A withdrawable breaker's steel mechanism must stay earthed while the breaker moves 60 mm, through a conductor good for 56 kA over 0.1 s. Taking the middle of the breaker's face, the shoulder of its cover, 78 behind that face, and the cell floor as zero (across, depth, height, mm), it starts at the mechanism's foot, a face at depth 116 with an M6 screw at 28 across and 119.5 up, and ends in a sprung jaw made for a blade 42 wide and 3 thick, centred 120 to the left at height 10.5, which touches it anywhere from depth 288 to 348. The case's underside is at height 12 with an M4 thread at (-112, 250), and screw heads on the floor reach height 6. In front of the case, a bracket stands from 10 across to the right, up to height 76; above height 80 the mechanism's plate, 10 to 14 across, has its rear edge at depth 112. It works indoors, sliding at every racking; 1,000 a year.

At about 143 A/mm² for one second, 56 kA over 0.1 s needs 56,000 x √0.1 / 143 = 124 mm². The jaw's 42 x 3 mm blade gives 126 mm², so I carry that strip through: down the front, one fold of 3 mm radius, then back under the case, slanting left to the jaw. It lies at height 9 to 12, 3 mm above the floor's screw heads, and ends at depth 354, 6 mm beyond the jaw's last touching point.

The strip is ETP copper, laser-cut and folded in one piece, so there is no screwed joint on the way. Tumbling takes the edges off and silver keeps the sliding face good. A countersunk M4 screw holds the long tail flush with its underside.

The narrow places are at the top. In one 3 mm layer, a tab 18 mm wide to the M6 screw has 54 mm², less than half of the 124 mm², and the run across to it, 22 mm high, has 66 mm². Copper reaches its melting point at about 286 A/mm² for one second, so that tab gets there in (286 x 54 / 56,000)² = 0.08 s, before the fault ends.

So both have a second 3 mm layer of copper, silver-brazed on: the run at its back, since the mechanism's plate stands 1 mm ahead of it, and the tab at its front, since the foot lies behind it. Each layer stays 1 mm inside the strip's edges, for the solder's fillet. With the tab 22 mm wide, tab and run each have 22 x 3 + 20 x 3 = 126 mm². Beside the M6 screw's hole 84 mm² is left, for the half of the current that enters above it. The brazing is done by induction in air, before the silvering, since hydrogen in a flame can embrittle ETP copper.

The countersunk hole takes 19 mm² out of the tail, which would leave a 42 mm strip 107 mm². The slant's right edge therefore runs on past the hole: the tail is at least 49 mm wide there, for 128 mm².

The tab's second layer lies under the head of the M6 screw, so I ask the mechanism's designer for a screw 5 mm longer. A fault test comes after that.

CAD program (FreeCAD, mm):

```python
"""Earth shoe."""

import math
import FreeCAD as App
import Part
from FreeCAD import Vector

CLEAR = 7
EARTH_U = -120
SHOE_U = -12
EARTH_WIDE = 42
EARTH_SHOE = 3
EARTH_CREST = 346
SHOE_SCREW = (-112, 250)
DISCONNECTED = -2
CASE_LOW = 12
CASE_FRONT = 120
PLATES = (10, 54, 108)
PLATE = 4
PLATE_SCREW_U, PLATE_SCREW_H = 18, (119.5, 354)


def outline(*corners):
    """A polygon; a corner with a third number is rounded to that radius."""
    points = [Vector(corner[0], corner[1], 0) for corner in corners]
    starts, ends, arcs = [], [], []
    for i, corner in enumerate(corners):
        point = points[i]
        start = end = point
        arc = None
        if len(corner) > 2:
            radius = corner[2]
            before = (points[i - 1] - point).normalize()
            after = (points[(i + 1) % len(points)] - point).normalize()
            half = before.getAngle(after) / 2
            start = point + before * (radius / math.tan(half))
            end = point + after * (radius / math.tan(half))
            middle = point + (before + after).normalize() * (radius / math.sin(half) - radius)
            arc = Part.Arc(start, middle, end).toShape()
        starts.append(start)
        ends.append(end)
        arcs.append(arc)
    edges = []
    for i, arc in enumerate(arcs):
        edges.append(Part.LineSegment(ends[i - 1], starts[i]).toShape())
        if arc:
            edges.append(arc)
    return Part.Face(Part.Wire(edges))


def pad(sketch, axis, start, end):
    """Extrudes a sketch along an axis."""
    way, turn = {
        "x": (Vector(1, 0, 0), App.Rotation(Vector(1, 1, 1), 120)),
        "y": (Vector(0, 1, 0), App.Rotation(Vector(1, 0, 0), 90)),
        "z": (Vector(0, 0, 1), App.Rotation()),
    }[axis]
    sketch.Placement = App.Placement(way * start, turn)
    return sketch.extrude(way * (end - start))


def shoe_blank():
    face, sole, half, tip = CASE_FRONT - PLATE - EARTH_SHOE, CASE_LOW - EARTH_SHOE, EARTH_WIDE / 2, EARTH_CREST - DISCONNECTED + 6
    left, right, u, h = SHOE_U - half, SHOE_U + half, PLATES[0] + PLATE_SCREW_U, PLATE_SCREW_H[0]
    front, back = face - EARTH_SHOE, face + EARTH_SHOE
    bend = pad(outline((face, 60), (face, sole, 2 * EARTH_SHOE), (134, sole), (134, CASE_LOW), (back, CASE_LOW, EARTH_SHOE), (back, 60)), "x", left, right)
    # The slant's right edge runs on past the countersunk hole, to make up for the copper that it takes
    foot = pad(outline((left, 134), (right, 134), (right, 154, 20), (EARTH_U + half, 266, 10), (EARTH_U + half, tip, 1), (EARTH_U - half, tip, 1), (EARTH_U - half, 226, 20)), "z", sole, CASE_LOW)
    upright = pad(outline((left, 60), (right, 60), (right, 80, 4), (u + 13, 80, 8), (u + 13, h + 9, 4), (u - 9, h + 9, 4), (u - 9, 102, 3), (left, 102, 8)), "y", face, back)
    # Second layers, brazed on behind the run across and ahead of the tab, 1 mm inside the edges for the solder's fillet
    run_layer = pad(outline((left + 1, 62), (right - 1, 62), (right - 1, 81, 4), (u + 12, 81, 8), (u + 12, 101), (left + 1, 101, 8)), "y", back, back + EARTH_SHOE)
    tab_layer = pad(outline((u - 8, 81), (u + 12, 81, 8), (u + 12, h + 8, 4), (u - 8, h + 8, 4)), "y", front, face)
    blank = bend.multiFuse([foot, upright, run_layer, tab_layer]).removeSplitter()
    return blank.cut(Part.makeCylinder(CLEAR / 2, CASE_FRONT - front, Vector(u, front, h), Vector(0, 1, 0)))


# Earths the mechanism: from the foot of its left plate, down and under the case to the jaw
part = shoe_blank()
part = part.cut(Part.makeCylinder(4.5 / 2, CASE_LOW + 1, Vector(*SHOE_SCREW, 0)))
part = part.cut(Part.makeCone(4.5, 0, 4.5, Vector(*SHOE_SCREW, CASE_LOW - EARTH_SHOE)))

result = part
Part.show(result)
```
